- Far anchor for two fabric covers over a gantry's track. It also closes the track's end, and a fitter must see the rail ends through it.
- Datum: y from the beam's middle, z from the top cover's outer face.
- The covers are 0.5 mm thick. They pass over the top at z 0 and the front at y −312; the rear edge of the top cover lies at y 258.
- Cover screws M6: z −16 at y −244, −24 and 196; y −296 at z −85 and −185.
- Four standoffs on the beam end, M8: y −80 and 200, z −222 and −322.
- The product's socket screws go in with liquid thread locker, medium grade. The M6 cover screws also have lock nuts with nylon inserts.
- Spring rollers pull the covers along the track with 120 N on top and 50 N in front. They take up slack.
- Indoors, some spatter. Yearly need: 40.

The fitter has to look through it, so it is clear acrylic, laser-cut from 12 mm sheet and drilled.

The top and front edges lie 0.5 mm inside the covers' outer faces, so the fabric wraps over them flush. Below z −225 the outline narrows to a tongue that ends 20 mm beyond the lower standoffs.

The covers pull well above the standoffs: 120 N × 222 mm + 50 N × 110 mm = 32 N m. Across the 570 mm width, 12 mm sheet gives 13,680 mm³, so about 2.3 MPa on average, and more round the two upper screws.

The top edge gives by 2 mm or more, which the spring rollers take up. Creep round the screws and marks from spatter remain to be tested.

Liquid thread locker makes loaded acrylic crack, and here it would run into the screw holes of a plate that hangs 2.7 m up. So the four M8 screws have a dry nylon patch instead, which grips in the standoffs' threads. The M6 screws go in dry, as their lock nuts hold them.

The part in OpenSCAD (millimetres):

```openscad
// Cover end, drawn flat: X is the brief's y, Y its z, and Z runs from the outer face toward the beam. COVER_TOP and STANDOFF_ZS are heights above the floor.

$fn = 96;

CLEARANCE_M6 = 6.6;
CLEARANCE_M8 = 9;
COVER_FRONT = -312;
COVER_REAR = 258;
COVER_TOP = 3032;
COVER_SKIRT = 225;
COVER_T = 0.5;
COVER_STRIP = [3, 32];
COVER_SLIT = 6;
COVER_END_T = 12;
STANDOFF_D = 20;
STANDOFF_YS = [-80, 200];
STANDOFF_ZS = [2710, 2810];
TOP_COVER_SCREWS = [62, 282, 502];
FRONT_COVER_SCREWS = [40, 140];

// Both covers' screws in the flat of an end plate.
across_the_track = [
    for (y = TOP_COVER_SCREWS) [COVER_FRONT + COVER_SLIT + y, -COVER_STRIP[1] / 2],
    for (y = FRONT_COVER_SCREWS) [COVER_FRONT + COVER_STRIP[1] / 2, y - COVER_SKIRT]
];
STANDOFFS = [for (y = STANDOFF_YS, z = STANDOFF_ZS) [y, z - COVER_TOP]];

front = COVER_FRONT + COVER_T;
tongue_end = STANDOFF_ZS[0] - COVER_TOP - STANDOFF_D;

module holes(spots, d) {
    for (spot = spots)
        translate(spot) circle(d = d);
}

module outline() {
    polygon([
        [COVER_REAR, -COVER_T],
        [front, -COVER_T],
        [front, -COVER_SKIRT],
        [STANDOFF_YS[0] - STANDOFF_D, tongue_end],
        [STANDOFF_YS[1] + STANDOFF_D, tongue_end],
        [COVER_REAR, -COVER_SKIRT]
    ]);
}

linear_extrude(height = COVER_END_T)
    difference() {
        outline();
        // No liquid thread locker here, it cracks acrylic: the M6 screws go in dry under lock nuts, the M8 screws have a dry nylon patch
        holes(across_the_track, CLEARANCE_M6);
        holes(STANDOFFS, CLEARANCE_M8);
    }
```
